Outer half of a ring worn round the wrist that carries infrared lights for cameras. It closes over an inner shell. Datum: the ring's axis and the inner shell's front shoulder, counting rearward; angles run anticlockwise seen from the front. The inner shell has a spigot of radius 56.7, 1.5 mm long, at the shoulder and a sleeve of radius 52.0 that ends at 29 mm. Five 2.2 mm screws enter radially at 5 mm, from 110° in steps of 72°, each into a 6 mm boss whose flat top is also at radius 56.7. Seven light pipes, 2.5 mm in diameter, sit at 15 mm, at 3, 32, 105, 146, 201, 236 and 285°. Seven more, of 1.5 mm, sit at 24 mm in the same pattern turned by 120°. The circuit boards are rings of radius 52.3 to 56.4; the rear one's back face, at 23.5 mm, needs support. Two screws at 18.5 mm, at −109 and −62°, hold the ring to the glove and must be reachable with the ring closed. Stay under 140 mm across. It will get knocked. 20 a year.

Fourteen radial windows, inner ribs and a turned-in rear wall would need a mould with many slides. Twenty a year won't pay for that, so the shell is sintered PA12.

It is 121.4 mm across at the crown. The wall is 2.2 mm there, where knocks land, and thins to 1.5 at the edges. Both ends fit over the inner shell with 0.3 mm of play on the radius.

A screw head sunk flush would leave only about 0.1 mm of wall under it. So each screw has an inner pad that reaches down toward its boss. A pad that started at the boss's own radius of 56.7 would leave 1.5 mm under the head but have no play, and sintered parts can jam there as the shell slides on. The pads therefore start at radius 57.0: that gives them the same 0.3 mm as the ends, and leaves 1.2 mm under the head.

The windows are 2.8 and 1.8 mm wide, which gives each pipe 0.3 mm for its bond. Five ribs on the rear wall reach forward to the rear board and hold it in place. Two 4.6 mm holes let a driver and the screw heads through to the mounting screws. A 3.5 mm stud stands 2 mm off the rear face. The outside has no groove: the brief asks for none, and one 0.6 mm deep would bring the wall down to 0.9 mm at the front edge, a weak spot in a knock. The edge keeps its full 1.5 mm.

The part in build123d (millimetres):

```python
"""Tracker outer shell. X runs forward along the ring's axis from the middle of the closed ring; the inner shell's front shoulder is at X = 13."""

from collections import namedtuple
from build123d import *

BORE_R, SHELL, HALF_W, RIM_W, RIM_R, CROWN_R, CROWN_T, HEEL_R, SHELL_PLAY = 50.5, 1.5, 16, 3, 58.5, 60.7, 2.2, 57.5, 0.3
RING_SCREWS, RING_SCREW_X, RING_SCREW_TURN, BOSS_D = 5, 8, 110, 6
EMITTER_TURNS = (3, 32, 105, 146, 201, 236, 285)  # no two gaps are alike, so that a camera knows each emitter by its neighbours
Halo = namedtuple("Halo", "x turn window pipe pipe_l pipe_r")  # an emitter board, and the frosted light pipes in its row of windows
HALOS = (Halo(-0.5, 0, 2.8, 2.5, 3.5, 57), Halo(-9.5, 120, 1.8, 1.5, 2, 56.6))
HALO_T = 1.0
HALO_IN = 52.3
HALO_OUT = 56.4
BEAM = 0.5
KEY_R = (HALO_IN + HALO_OUT) / 2
RIB_TURN = 28
MOUNT_X, MOUNT_TURNS = -5.5, (-109, -62)
BUTTON_TURN, BUTTON_D, BUTTON_H = 74, 3.5, 2
CLEAR = 2.4
HEAD_SEAT = 4.6


def rod(place, d, length):
    """A cylinder along a place's Z."""
    return Solid.make_cylinder(d / 2, length, Plane(place))


def radial(turn, x, r):
    """A place on the ring whose Z points outward; turn counts from Y toward Z."""
    return Rot(turn - 90, 0, 0) * Pos(x, 0, r)


def spaced(first, count):
    return [first + 360 * k / count for k in range(count)]


def windows(halo, r):
    return [radial(turn + halo.turn, halo.x - HALO_T - BEAM, r) for turn in EMITTER_TURNS]


SLEEVE_R, SPIGOT_R = BORE_R + SHELL, RIM_R - SHELL - SHELL_PLAY
SEAT_R = SPIGOT_R + SHELL

front, rear = HALF_W - RIM_W, -HALF_W
with BuildPart() as shell:
    with BuildSketch():
        with BuildLine():
            ThreePointArc((front, RIM_R), (0, CROWN_R), (rear + 3, HEEL_R))
            RadiusArc((rear + 3, HEEL_R), (rear, HEEL_R - 4), -4.5)
            Polyline((rear, HEEL_R - 4), (rear, SLEEVE_R + SHELL_PLAY), (rear + SHELL, SLEEVE_R + SHELL_PLAY), (rear + SHELL, HEEL_R - 3), (rear + 3.5, HEEL_R - SHELL))
            ThreePointArc((rear + 3.5, HEEL_R - SHELL), (0, CROWN_R - CROWN_T), (front, RIM_R - SHELL))
            Line((front, RIM_R - SHELL), (front, RIM_R))
        make_face()
    revolve(axis=Axis.X)
    for turn in spaced(RING_SCREW_TURN, RING_SCREWS):
        add(rod(radial(turn, RING_SCREW_X, SPIGOT_R + SHELL_PLAY), BOSS_D + 0.5, CROWN_R - SPIGOT_R - SHELL_PLAY - 1.1))  # a pad under the head, with play over the boss
        add(rod(radial(turn, RING_SCREW_X, SEAT_R), HEAD_SEAT, 5), mode=Mode.SUBTRACT)
        add(rod(radial(turn, RING_SCREW_X, SPIGOT_R - 1), CLEAR, 5), mode=Mode.SUBTRACT)
    for turn in spaced(RIB_TURN, RING_SCREWS):  # ribs that back the rear circuit board, which bends to take up their tolerance
        with Locations(radial(turn, HALOS[1].x - HALO_T, KEY_R - 1)):
            Box(HALOS[1].x - HALO_T - rear - 1, SHELL, HEEL_R - KEY_R - 1.3, align=(Align.MAX, Align.CENTER, Align.MIN))
            Box(3, SHELL, HEEL_R - KEY_R + 0.3, align=(Align.MAX, Align.CENTER, Align.MIN))
    for halo in HALOS:
        add([rod(place, halo.window, 10) for place in windows(halo, HALO_OUT - 1)], mode=Mode.SUBTRACT)
    add([rod(radial(turn, MOUNT_X, SLEEVE_R + 2), HEAD_SEAT, 10) for turn in MOUNT_TURNS], mode=Mode.SUBTRACT)  # the ring comes off the glove unopened
    add(rod(radial(BUTTON_TURN, rear + 1, HEEL_R - 3.4) * Rot(0, -90, 0), BUTTON_D, BUTTON_H + 1))

result = shell.part
```
